- Carries the upright ball rail of one sprung drive wheel, and holds an upper deck over a base plate, 146 mm apart.
- Datum: foot of the rail (y = 0, positive away from the wheel carriage), its centreline (x), top of the base plate (z).
- Rail: 15 mm wide, 140 long, M4 screws at z = 13, 73 and 133. It must stay square and upright.
- Both plates take M8 screws at y = 20.5 and 40.5.
- The base plate has two 3 mm pins at y = 4.5 and 53.5, which stand 4 mm up.
- A torsion bar crosses along x at y = 49, z = 120, in a plain bush 10 mm outside and 10 long, with a flange.
- Load: 21 N m from the tyre, which stands 66 mm to one side, and 15 N m of motor torque.
- Left and right, 6,000 a year.

A rail is only as straight as its seat, so this is a milled part: bright flat bar, 20 × 60 mm, in mild steel.

Strength is no issue. The tyre's 21 N m across the thin way gives 21,000 / (50 × 20² / 6) = 6 MPa beside the bush's hole. The interfaces set the section. The width holds M8 threads with wall to spare, and the depth leaves 4.5 mm of steel behind the bush.

The rail lies in a groove 15.1 mm wide and 1.5 deep, which sets it upright without a gauge. The groove and its threads are milled in one setting. Two pin holes, 49 mm apart, set the pillar square on the plate, so the M8 screws only clamp.

The bush's seat is reamed through and countersunk on both sides. A bush goes in from either side, and one pillar fits left and right. Zinc plating keeps off damp.

The part in build123d (millimetres):

```python
"""Pillar. Stands on two pins between base plate and deck, and carries a wheel's rail in a groove of its face, y = 0. The rail's foot, from which the brief counts, lies at y = 1.5 here."""

from build123d import *

X, Y, Z = Vector(1, 0, 0), Vector(0, 1, 0), Vector(0, 0, 1)
BOTH = (-1, 1)
CUT = Mode.SUBTRACT
ON_BASE = (Align.CENTER, Align.CENTER, Align.MIN)
SKIRT_Z = 36
SKIRT_PIN_D = 3
DECK_Z = 182
POST_THREAD = 14
GUIDE_W = 15
GUIDE_PITCH = 60
RUNNER = (61.4, 34, 28)
CARRIER_BAR, SEAT_DEPTH = (40, 22), 1.5
CARRIER_FRONT = -5.5
PILLAR, PILLAR_SCREWS, PILLAR_PINS, PILLAR_PIN_DEPTH, GUIDE_THREAD = (20, 60), (22, 42), (6, 55), 5, 8  # screws and pins count from the rail's side
ROLL_BAR_AT = (92, 156)
ROLL_BUSH = (8.06, 10, 10)


def block(x0, x1, y0, y1, z0, z1, mode=Mode.ADD):
    with Locations(((x0 + x1) / 2, (y0 + y1) / 2, (z0 + z1) / 2)):
        Box(abs(x1 - x0), abs(y1 - y0), abs(z1 - z0), mode=mode)


def rods(points, way, d, length, mode=Mode.ADD):
    with Locations(*[Plane(Vector(p), z_dir=way).location for p in points]):
        Cylinder(d / 2, length, align=ON_BASE, mode=mode)


def holes(points, way, d, depth):
    rods(points, way, d, depth, CUT)


RUNNER_Y = CARRIER_FRONT + CARRIER_BAR[1] - SEAT_DEPTH
PILLAR_Y = RUNNER_Y + RUNNER[2] - SEAT_DEPTH
POST_L = DECK_Z - SKIRT_Z
POST_DRILL = POST_THREAD + 4
TAP_DRILL, TAP_RUNOUT = {3: 2.5, 4: 3.3, 5: 4.2, 6: 5, 8: 6.8}, POST_DRILL - POST_THREAD


def sunk_holes(points, way, d, sink, depth):
    with Locations(*[Plane(Vector(p), z_dir=-way).location for p in points]):
        CounterSinkHole(d / 2, sink / 2, depth, 90)


def blind_threads(points, way, d, depth):
    holes(points, way, d, depth)
    holes(points, way, TAP_DRILL[d], depth + TAP_RUNOUT)


GUIDE_SCREWS = [k * GUIDE_PITCH for k in (-1, 0, 1)]
GUIDE_SEAT = GUIDE_W + 0.1
BUSH_SEATS = {s: (s * PILLAR[0] / 2, ROLL_BAR_AT[0] - PILLAR_Y, ROLL_BAR_AT[1] - SKIRT_Z) for s in BOTH}

w, l = PILLAR
with BuildPart() as pillar:
    block(-w / 2, w / 2, 0, l, 0, POST_L)
    block(-GUIDE_SEAT / 2, GUIDE_SEAT / 2, 0, SEAT_DEPTH, 0, POST_L, CUT)
    blind_threads([(0, SEAT_DEPTH, POST_L / 2 + z) for z in GUIDE_SCREWS], Y, 4, GUIDE_THREAD)
    for z, way in ((0, Z), (POST_L, -Z)):
        blind_threads([(0, y, z) for y in PILLAR_SCREWS], way, 8, POST_THREAD)
    sunk_holes([(0, y, 0) for y in PILLAR_PINS], Z, SKIRT_PIN_D, SKIRT_PIN_D + 1, PILLAR_PIN_DEPTH)
    for s, at in BUSH_SEATS.items():
        sunk_holes([at], -X * s, ROLL_BUSH[1], ROLL_BUSH[1] + 1, w)

result = pillar.part
```
